Between the output shaft of a window cleaning robot and its removable mop ring sits a disc that turns the ring with up to 2.5 N m and lets the suction air through its middle. Heights count from the shaft's lower end, away from the glass: the shaft is 6 mm across with an M3 thread in its end and a 2 x 16 mm cross pin at 12 mm; a felt ring of 41 to 49 mm diameter presses on the disc at 3.8 mm, and above it a 37.2 mm throat leads up into the air duct, where the gearbox begins at 14.5 mm. The mop ring has a 106.4 mm bore, a floor at -5 mm, catches that reach in to 105 mm diameter and hook over an edge at 3.8 mm, and 60 pointed teeth, 2.2 mm wide at the root, at 47.2 to 50.1 mm radius, rising to 0.8 mm; users push it on at any angle, wet, and 60,000 discs are needed a year.

It slides on felt and on snap catches, always wet, so acetal suits it: slippery, tough and indifferent to water. It is moulded without side cores.

- The rim is 106 mm across and stands on the ring's floor. Its upper edge takes the catches.
- Twelve pointed dogs drop between the 60 pointed teeth, so a gap is never more than half a pitch, 3 degrees, away. They share 2.5 N m / 48.7 mm = 51 N, about 4 N each. Ribs run out to every second dog.
- In the middle a fork with a 2.2 mm slot straddles the cross pin and takes the torque. One M3 screw pulls the disc against the shaft's end and carries the axial pull.
- A 36 mm collar rises into the throat with 0.6 mm of clearance. Six thin spokes join it to the hub and leave most of the space between open for air.
- The web is 2.5 mm thick, with a flat top for the felt.

The part in CadQuery (millimetres):

```python
"""Drive disc. Heights count from the glass, and the shaft's lower end, the brief's zero, lies at 11."""

import math
import cadquery as cq

DRAFT = 0.75  # on hidden moulded faces
RING_LAND_Z = 6
DISC_R, DISC_Z, DISC_T, DISC_RIM, COLLAR_R, COLLAR_Z = 53, 14.8, 2.5, 2.5, 18, 22
TOOTH_R = (47.2, 50.1)
TOOTH_POINT = 1.8
DOGS, DOG_W, DOG_FOOT = 12, 2.4, 6.4
SHAFT_FROM = 11
SHAFT_D = 6
CROSS_PIN = (2, 16)
CROSS_PIN_Z = 23
FORK = (20.6, 6.8)
FORK_TOP = 24.5


def slope(height, draft=DRAFT):
    return abs(height) * math.tan(math.radians(draft))


def turned(*profile):
    """Revolves an outline of (radius, height) about z."""
    return cq.Workplane("XZ").polyline(profile).close().revolve(360, (0, 0), (0, 1))


def plate(x0, x1, width, z0, z1, draft=DRAFT):
    """A block from z0 to z1; it narrows on the way."""
    plan = cq.Workplane("XY", origin=(0, 0, z0)).center((x0 + x1) / 2, 0).rect(x1 - x0, width)
    return plan.extrude(z1 - z0, taper=draft)


def spokes(count, inner, outer, width, z0, z1, draft=DRAFT):
    """Radial blocks from z0 to z1; they narrow on the way."""
    plan = (
        cq.Workplane("XY", origin=(0, 0, z0))
        .polarArray((inner + outer) / 2, 0, 360, count)
        .rect(outer - inner, width)
    )
    return plan.extrude(z1 - z0, taper=draft)


def pointed_tooth(inner, outer, width, root, tip):
    """A radial tooth that runs from the height root to a point at the height tip."""
    shoulder = tip - math.copysign(TOOTH_POINT, tip - root)
    flank = [(width / 2, root), (width / 2 - slope(shoulder - root), shoulder), (0.1, tip)]
    outline = flank + [(-y, z) for y, z in flank[::-1]]
    tooth = cq.Workplane("YZ", origin=(inner, 0, 0)).polyline(outline).close().extrude(outer - inner)
    return tooth.intersect(plate(inner, outer, 2 * width, root, tip))


web, hub, rim = DISC_Z - DISC_T, SHAFT_D / 2 + 2.3, DISC_R - DISC_RIM
slot_l, slot_w = CROSS_PIN[1] + 0.6, CROSS_PIN[0] + 0.2
bore_r = (SHAFT_D + 0.1) / 2

disc = turned(
    (COLLAR_R - 1.8, web),
    (rim - 0.1, web),
    (rim, RING_LAND_Z),
    (DISC_R - 0.5, RING_LAND_Z),
    (DISC_R - slope(DISC_Z - RING_LAND_Z, 0.6), RING_LAND_Z + 0.8),
    (DISC_R, DISC_Z),
    (COLLAR_R, DISC_Z),
    (COLLAR_R - 0.1, COLLAR_Z - 0.5),
    (COLLAR_R - 0.6, COLLAR_Z),
    (COLLAR_R - 1.65, COLLAR_Z),
)
hub_body = turned(
    (0, SHAFT_FROM - 2),
    (hub - 0.1, SHAFT_FROM - 2),
    (hub, web),
    (hub - 0.15, FORK_TOP),
    (0, FORK_TOP),
)
fork = (
    cq.Workplane("XY", origin=(0, 0, web))
    .placeSketch(cq.Sketch().rect(*FORK).vertices().fillet(1.5))
    .extrude(FORK_TOP - web, taper=DRAFT)
)
disc = (
    disc.union(hub_body)
    .union(fork)
    .union(spokes(6, hub - 1, COLLAR_R - 1, 2, web, COLLAR_Z - 1))
    # ribs, out to every second dog
    .union(spokes(DOGS // 2, COLLAR_R - 1, TOOTH_R[0] + 1, 1.5, web, DOG_FOOT + TOOTH_POINT + 0.3))
)

dog = pointed_tooth(TOOTH_R[0] + 0.2, rim + 0.5, DOG_W, web, DOG_FOOT)
for i in range(DOGS):
    disc = disc.union(dog.rotate((0, 0, 0), (0, 0, 1), i * 360 / DOGS))

# shaft bore with its lead-in, and the screw hole below it
bore = turned(
    (0, SHAFT_FROM - 2),
    (1.7, SHAFT_FROM - 2),
    (1.7, SHAFT_FROM),
    (bore_r, SHAFT_FROM),
    (bore_r, FORK_TOP - 0.5),
    (bore_r + 0.5, FORK_TOP),
    (0, FORK_TOP),
)
disc = (
    disc.cut(bore)
    .cut(plate(-slot_l / 2, slot_l / 2, slot_w, FORK_TOP, CROSS_PIN_Z - CROSS_PIN[0] / 2 - 0.3, 0.6))
    # core the fork out beside the hub
    .cut(spokes(2, hub, slot_l / 2, slot_w, FORK_TOP, web + 2, 0.6))
)

result = disc
```
